In a robot's spring balancer this rod joins a piston inside a barrel to an eye outside it, and pulls with 5 to 15 kN as the arm leans. Along its axis from the barrel's swing axis, with the arm upright, the piston is threaded M36 × 2 from −278 to −238 mm, a plain bush of 45 bore guides the rod from 344 to 374 in the barrel's cap, and the eye's face stands at 407 with an M36 × 2 thread 40 deep behind it; a fixed Ø25 guide rod comes up the middle from the barrel's floor to +90 and has to steady the piston's end over the whole outward stroke of 269 mm. Both threads must be tightened hard with ordinary tools, the bushes run dry, and 200 rods are needed each year.

The guide rod has to go inside, so the rod is hollow: Ø45 outside and 26 inside. Ground, hardened hollow shafting comes with the running surface finished, and only the ends are turned.

A counterbore of Ø28 × 20 at the piston's end holds a bush that runs on the guide rod. At full stroke this bush ends at +15 mm, so it never leaves the guide at +90.

Each end is threaded M36 × 2 and has a 4 mm relief of Ø33, which lets the Ø45 shoulder seat squarely. The relief is the most stressed section: 15,000 / (π/4 · (33² − 26²)) = 46 MPa from the springs, on top of the tightening.

Two flats, 41 across and 24 long, take a spanner. They lie between 380 and 404 mm, outside the cap's bush even with the rod fully in, so their edges never run in the bush. The cap does slide over them once, when the balancer is put together, so the edges must be deburred first.

The part in build123d (millimetres):

```python
"""Piston rod."""

import math
from collections import namedtuple
from functools import cache
from build123d import *

X, Y, Z = Vector(1, 0, 0), Vector(0, 1, 0), Vector(0, 0, 1)
DRAFT = 1
LEAD = 0.8
SHOULDER_X, SHOULDER_Z = 400, 715
TRUNNION_BACK = 740
CRANK = 250
CRANK_ANGLE = 185


def polar(r, angle):
    return r * math.cos(math.radians(angle)), r * math.sin(math.radians(angle))


def side(r, angle):
    """A point in the arm's plane."""
    return X * polar(r, angle)[0] + Z * polar(r, angle)[1]


SHOULDER = Vector(SHOULDER_X, 0, SHOULDER_Z)
TRUNNION = SHOULDER - X * TRUNNION_BACK
CRANK_PIN = side(CRANK, CRANK_ANGLE)
PULL = SHOULDER + CRANK_PIN - TRUNNION
ROD_D = 45
ROD_BORE = 26
ROD_THREAD = (36, 2)
ROD_TIP = 36
GUIDE_D = 25
ROD_FLATS = (41, 392, 24)
PISTON_BACK = -278
EYE_SHANK = 84
GUIDE_BUSH = (GUIDE_D, 28, 20)
ROD_BACK, ROD_FRONT = PISTON_BACK + 4, round(PULL.length) - EYE_SHANK + ROD_TIP


def facing(at, way, x=None):
    return Plane(at, x or (Y if abs(way.X) > 0.99 else X if abs(way.X) < 0.01 else Y), way)


def outline(*corners):
    """A polygon; a third number rounds that corner."""
    area = sum(a[0] * b[1] - b[0] * a[1] for a, b in zip(corners, corners[1:] + corners[:1]))
    corners, ends, edges = corners[:: 1 if area > 0 else -1], [], []
    for before, corner, after in zip(corners[-1:] + corners[:-1], corners, corners[1:] + corners[:1]):
        p = Vector(*corner[:2])
        a, b = ((Vector(*c[:2]) - p).normalized() for c in (before, after))
        r, half = corner[2] if len(corner) > 2 else 0, math.radians(a.get_angle(b)) / 2
        ends.append((p + a * (r / math.tan(half)), p + b * (r / math.tan(half))) if r else (p, p))
        if r:
            edges.append(Edge.make_three_point_arc(ends[-1][0], p + (a + b).normalized() * (r / math.sin(half) - r), ends[-1][1]))
    lines = [Edge.make_line(a[1], b[0]) for a, b in zip(ends, ends[1:] + ends[:1])]
    face = Face(Wire(lines + edges))
    return Sketch([face if face.normal_at().Z > 0 else -face])


def oblong(a, b, wide):
    with BuildSketch() as sketch:
        SlotCenterPoint(((a[0] + b[0]) / 2, (a[1] + b[1]) / 2), b, wide)
    return sketch.sketch


def pad(x0, x1, y0, y1, r):
    return outline((x0, y0, r), (x1, y0, r), (x1, y1, r), (x0, y1, r))


def post(sketch, z0, z1, r=0, draft=DRAFT):
    """A sketch drawn from z0 to z1 with draft, its far edge rounded."""
    with BuildPart() as part:
        extrude(sketch, abs(z1 - z0), dir=Z, taper=draft)
        if r:
            fillet(part.faces().sort_by(Axis.Z)[-1].edges(), r)
    return Pos(0, 0, z0) * (part.part if z1 > z0 else part.part.mirror(Plane.XY))


def corners_of(profile):
    """A turned profile as (radius, z) corners: its chamfers cut, its radii kept as a third number."""
    points, out = [Vector(c[0] / 2, c[1]) for c in profile], []
    for k, (p, corner) in enumerate(zip(points, profile)):
        size = corner[2] if len(corner) > 2 else 0
        ends = [p + (q - p).normalized() * size for q in (points[k - 1], points[(k + 1) % len(points)])]
        out += [(q.X, q.Y) for q in ends] if size > 0 else [(p.X, p.Y, -size) if size else (p.X, p.Y)]
    return out


@cache
def turned(*profile):
    """(diameter, z) corners turned about z; a third number chamfers that corner, a negative one rounds it."""
    with BuildPart() as part:
        revolve(Plane.XZ * outline(*corners_of(profile)), Axis.Z)
    return part.part


Seat = namedtuple("Seat", "at way d deep rough inner fit mouth", defaults=[0, None, False, None])
Land = namedtuple("Land", "at way long wide deep")  # a milled flat
Slot = namedtuple("Slot", "at way along d long deep")  # for a dowel of diameter d
PITCH = {3: 0.5, 4: 0.7, 5: 0.8, 6: 1, 8: 1.25, 10: 1.5, 12: 1.75, 16: 2, 20: 2.5}
TAP_DRILL = {3: 2.5, 4: 3.3, 5: 4.2, 6: 5, 8: 6.8, 10: 8.5, 12: 10.2, 16: 14, 20: 17.5}
LAND_CORNER = 11


def tap_drill(hole):
    return TAP_DRILL[hole.d] if hole.pitch == PITCH.get(hole.d) else hole.d - hole.pitch


def cutter(feature):
    """What a seat, a flat, a slot or a drilling takes away."""
    f, place = feature, facing(feature.at, feature.way).location
    if isinstance(f, Land):
        return place * post(pad(-f.long / 2, f.long / 2, -f.wide / 2, f.wide / 2, LAND_CORNER), 0, f.deep, draft=0)
    if isinstance(f, Slot):
        half = (f.long - f.d) / 2
        return facing(f.at, f.way, f.along).location * post(oblong((-half, 0), (half, 0), f.d), 0, f.deep, draft=0)
    if isinstance(f, Seat):
        mouth = [(f.d, f.mouth - LEAD), (f.d + 2 * LEAD, f.mouth)] if f.mouth else [(f.d, f.deep)]
        return place * turned((0, 0), (f.d, 0), *mouth, (0, f.deep))
    core = tap_drill(f) if f.thread else f.d
    mouth = [(f.sink, 0), (f.d, (f.sink - f.d) / 2)] if f.sink else [(f.d, 0)]
    step = [(f.d, f.thread), (core, f.thread)] if f.thread else []
    return place * turned((0, -1), (mouth[0][0], -1), *mouth, *step, (core, f.deep), (0, f.deep + 0.3 * core))


RELIEF = 4
PISTON_FRONT, ROD_NECK = ROD_BACK + ROD_TIP, ROD_THREAD[0] - 3
ROD_SHOULDER = ROD_FRONT - ROD_TIP
PISTON_ROD = ((GUIDE_BUSH[1], ROD_BACK, 0.5), (ROD_THREAD[0], ROD_BACK, 1.5), (ROD_THREAD[0], PISTON_FRONT - RELIEF), (ROD_NECK, PISTON_FRONT - RELIEF), (ROD_NECK, PISTON_FRONT), (ROD_D, PISTON_FRONT, LEAD), (ROD_D, ROD_SHOULDER, LEAD), (ROD_NECK, ROD_SHOULDER),
              (ROD_NECK, ROD_SHOULDER + RELIEF), (ROD_THREAD[0], ROD_SHOULDER + RELIEF), (ROD_THREAD[0], ROD_FRONT, 1.5), (ROD_BORE, ROD_FRONT), (ROD_BORE, ROD_BACK + GUIDE_BUSH[2]), (GUIDE_BUSH[1], ROD_BACK + GUIDE_BUSH[2]))
ROD_SEATS = [Land(Vector(s * ROD_FLATS[0] / 2, 0, ROD_FLATS[1]), X * s, ROD_D + 5, ROD_FLATS[2], (ROD_D - ROD_FLATS[0]) / 2 + 0.5) for s in (-1, 1)]
blank = turned(*PISTON_ROD)
seats = ROD_SEATS
holes = ()

with BuildPart() as part:
    add(blank)
    for features in (seats, holes):
        if features:
            add([cutter(feature) for feature in features], mode=Mode.SUBTRACT)

result = part.part
```
